A cupboard door turns on two surface hinges, each with three rolled steel knuckles in line, and this part joins them. From the top face down, the knuckles are 12.3, 15 and 12.3 mm long with 0.2 mm gaps, 40 mm in all; the bore is 4.2 mm and the outside 8.2 mm. The outer two belong to the fixed leaf and the middle one to the door. The part goes in from above, must not creep out or turn in the fixed leaf, and must let the door swing freely. If a child hangs on the door, the middle knuckle pulls sideways with about 332 N. Indoor use; at least 36,000 a year.

At this volume a small pin is best cold headed from wire, here C10C steel, with a darkened finish. The shank is 4 mm, which leaves 0.2 mm in the bores for the door to turn.

Under the head, 8 mm is knurled up to 4.3 mm. That bites in the top knuckle only, so the pin stays with the fixed leaf and the middle knuckle runs on plain wire. The shank is 40 mm long and ends level with the lowest knuckle. A 0.4 mm bevel helps it in.

The head is 6 mm across and 1.2 mm high. It can't pass the bore, and it stays within the knuckle's 8.2 mm.

Under 332 N each of the two shear planes carries 166 N, or 13 MPa. Bending is the harder case: up to about 270 MPa if the load spreads evenly along the knuckles. That is near yield, so this misuse has to be tested.

CAD program (CadQuery, mm):

```python
"""Hinge pin."""

import cadquery as cq

EDGE = 0.4
LEAF_H = 40
HINGE_PIN, PIN_HEAD, PIN_HEAD_H, PIN_KNURL, PIN_KNURL_L = 4, 6, 1.2, 4.3, 8
PIN_PROFILE = [(0, -LEAF_H), (HINGE_PIN / 2 - EDGE, -LEAF_H), (HINGE_PIN / 2, EDGE - LEAF_H), (HINGE_PIN / 2, -PIN_KNURL_L - EDGE),
               (PIN_KNURL / 2, -PIN_KNURL_L), (PIN_KNURL / 2, 0), (PIN_HEAD / 2, 0), (PIN_HEAD / 2, PIN_HEAD_H - EDGE),
               (PIN_HEAD / 2 - EDGE, PIN_HEAD_H), (0, PIN_HEAD_H)]

# the knurl under the head bites in the top knuckle
result = cq.Workplane("XZ").polyline(PIN_PROFILE).close().revolve(360, (0, 0, 0), (0, 1, 0))
```
